- Fills the gap between two powered rollers on the container deck of an airport dolly, so that no foot or finger goes in.
- Datum: midway between the rollers, at their axes' height.
- Roller axes at ±101.6 mm. Each roller is 1,560 mm long and 76 mm in diameter, but 70 mm over the last 30 mm at each end.
- The gap to the 76 mm part must be 5 mm or less.
- The container's base passes 38 mm above the datum.
- Two supports, 1,120 mm apart, have their tops 27 mm above the datum, each with two M6 threads at ±28 mm. They lie 310 mm from one end of the rollers and 130 mm from the other.
- Lips that hold the container down reach 15 mm in over both ends of the rollers. Their undersides are 85 mm above the datum.
- At two of the seven places on a dolly, a 12 mm thick gusset stands at each end of the gap, with its middle 37.4 mm to one side of the datum. It reaches 87 mm in from the rollers' ends and up to 15 mm above the datum.
- A person of 100 kg may stand on it.
- Outdoors. 175 a year.

A flat strip between round rollers leaves a wedge that draws fingers in. So the sides fold down and lean 28° back under the top. The gap is then narrowest about 10 mm below the top: 4 mm to the 76 mm roller, and 7 mm at the thinner ends.

The strip is about 131 mm wide over its bends, and its top lies 8 mm below the container's path. Where there are gussets, they stand up between its flanges, 1.4 mm from the toe of one. The 48 mm flanges also make the strip a beam. A 100 kg person is worst at the end of the longer overhang: 1,000 × 310 = 310 Nm, against 280 Nm midway between the supports. On a modulus of about 3,100 mm³ that is 100 MPa, about half the yield of 5052-H32.

It is one 3 mm aluminium blank, laser-cut and folded twice. It needs no paint that shoes would wear off. Four M6 screws hold it, so a mechanic can take it out to reach the rollers. The lips over its ends stop it from coming straight up. But it is 42 mm deep, and there are 47 mm between the rollers' tops and the lips, so it is raised clear of the rollers and then turned out from under the lips.

The part in OpenSCAD (millimetres):

```openscad
// Tread. Fills the gap between two rollers. Its flanges lean away under its edges, so the nip is narrowest near the top.
// Drawn at its height and place along the rollers on the dolly: z = 0 is the ground, 470 under the brief's datum, and y = 0 lies midway between the supports, with the rollers' middle at y = -90.

$fn = 96;

CLEAR_M6 = 6.6;  // clearance hole, ISO 273
EDGE_BREAK = 0.3;  // drawn on the panels that hands meet; large blanks are brushed before folding and small ones tumbled
SHEET = 3;
BEND_RADIUS = 4;
BEAM_TOP = 497;
DECK_Z = BEAM_TOP + SHEET;
MEMBER_Y = 560;
ROLLER_LENGTH = 1560;
DECK_Y = -90;
TREAD_HALF = 70;
TREAD_FLANGE = 48;
TREAD_LEAN = 28;
TREAD_SCREW_X = 28;

eps = 0.1;
spare = 20;  // flange length beyond the toes, trimmed off

// The point in the section that lies along the right flange from its top corner, at a depth under its outer face
function on_flange(along, depth) = [
    TREAD_HALF - along * sin(TREAD_LEAN) - depth * cos(TREAD_LEAN),
    DECK_Z - along * cos(TREAD_LEAN) + depth * sin(TREAD_LEAN)
];

function mirrored(p) = [-p[0], p[1]];

// The dovetail within the sheet's outer face, at a depth under that face
module dovetail(depth) {
    reach = BEND_RADIUS + SHEET;
    corner = on_flange(0, 0);
    foot = on_flange(TREAD_FLANGE + spare, 0);
    offset(r = reach - depth)
        offset(delta = -reach)
            polygon([corner, mirrored(corner), mirrored(foot), foot]);
}

// Runs a section in x and z along y
module along_y(start, end) {
    translate([0, end, 0])
        rotate([90, 0, 0])
            linear_extrude(end - start)
                children();
}

module outside() {
    half = ROLLER_LENGTH / 2;
    hull() {
        along_y(-half + EDGE_BREAK, half - EDGE_BREAK) dovetail(0);
        along_y(-half, half) dovetail(EDGE_BREAK);
    }
}

module inside() {
    half = ROLLER_LENGTH / 2;
    along_y(-half - 1, half + 1) dovetail(SHEET);

    // broken edges at both ends
    for (side = [0, 1])
        mirror([0, side, 0])
            hull() {
                along_y(half - EDGE_BREAK - 2 * eps, half - EDGE_BREAK - eps)
                    dovetail(SHEET + eps);
                along_y(half + eps, half + 2 * eps)
                    dovetail(SHEET - EDGE_BREAK - eps);
            }
}

// Trims the flanges square to the sheet and breaks the edges of their toes
module below_toes() {
    over = 1;
    toe = [
        on_flange(TREAD_FLANGE - EDGE_BREAK - over, -over),
        on_flange(TREAD_FLANGE, EDGE_BREAK),
        on_flange(TREAD_FLANGE, SHEET - EDGE_BREAK),
        on_flange(TREAD_FLANGE - EDGE_BREAK - over, SHEET + over)
    ];
    bottom = DECK_Z - TREAD_FLANGE - 2 * spare;
    along_y(-ROLLER_LENGTH / 2 - 1, ROLLER_LENGTH / 2 + 1)
        polygon(concat(
            toe,
            [for (k = [3:-1:0]) mirrored(toe[k])],
            [[-TREAD_HALF, bottom], [TREAD_HALF, bottom]]
        ));
}

module screw_holes() {
    for (sx = [1, -1], sy = [1, -1])
        translate([sx * TREAD_SCREW_X, sy * MEMBER_Y, DECK_Z - SHEET - eps])
            cylinder(d = CLEAR_M6, h = SHEET + 2 * eps);
}

difference() {
    translate([0, DECK_Y, 0])
        difference() {
            outside();
            inside();
            below_toes();
        }
    screw_holes();
}
```
